A 120 g battery pack is strapped up against the underside of a small quadcopter. Two pads, one ahead of the strap and one behind, must keep it from sliding and hold it off the screw heads.

Datum is the centre of the bottom plate, which is 30 mm square with lobes at its corners. Screw heads, 3.5 mm across and 1.5 mm high, stand under it at 6.4 mm and at 16.3 mm both sideways and fore and aft. The strap is 8 mm wide and runs across the middle. Its slots lie 12 mm left and right and reach 5.5 mm fore and aft; they must stay open. The pack pulls with up to 8.8 N in flight and lands first. Outdoor use, dry. We need 10,000 pads a year, and fitting one should take seconds.

Grip and a little give call for rubber. Chloroprene stands outdoor use, and comes as self-adhesive strip, so a steel-rule die can cut the pads on their backing and the fitter only peels and sticks.

The pad is 2 mm thick, 0.5 mm more than the screw heads, so the pack rests on rubber. It measures 28.5 x 9 mm and sits centred 10 mm from the middle. Its inner edge is then at 5.5 mm, just where the strap's slots end, and its outer edge stays on the plate.

The inner screw heads lie under that inner edge. Two round-ended notches, 4.5 mm wide, go round them with 0.5 mm to spare. The outer heads lie clear of the pad. Radii of 2 mm at the pad's four outer corners make the adhesive less likely to lift there.

The part in CadQuery (millimetres):

```python
"""Battery pad. The origin is the pad's own centre, on the face toward the pack; the plate's centre lies 10 mm away toward -y."""

import math
import cadquery as cq

PAD_T = 2
ARM_SCREWS = (9, 23)  # from the plate's centre, along its diagonals
PAD_L, PAD_W, PAD_Y, PAD_R = 28.5, 9, 10, 2
PAD_NOTCH = 4.5  # clears an inner screw head

inner = ARM_SCREWS[0] / math.sqrt(2)
notches = (
    cq.Workplane("XY")
    .pushPoints([(x, inner - PAD_Y - PAD_NOTCH / 2) for x in (-inner, inner)])
    .slot2D(2 * PAD_NOTCH, PAD_NOTCH, 90)
    .extrude(PAD_T)
)
pad = (
    cq.Workplane("XY")
    .box(PAD_L, PAD_W, PAD_T, centered=(True, True, False))
    .edges("|Z")
    .fillet(PAD_R)
    .cut(notches)
)

result = pad
```
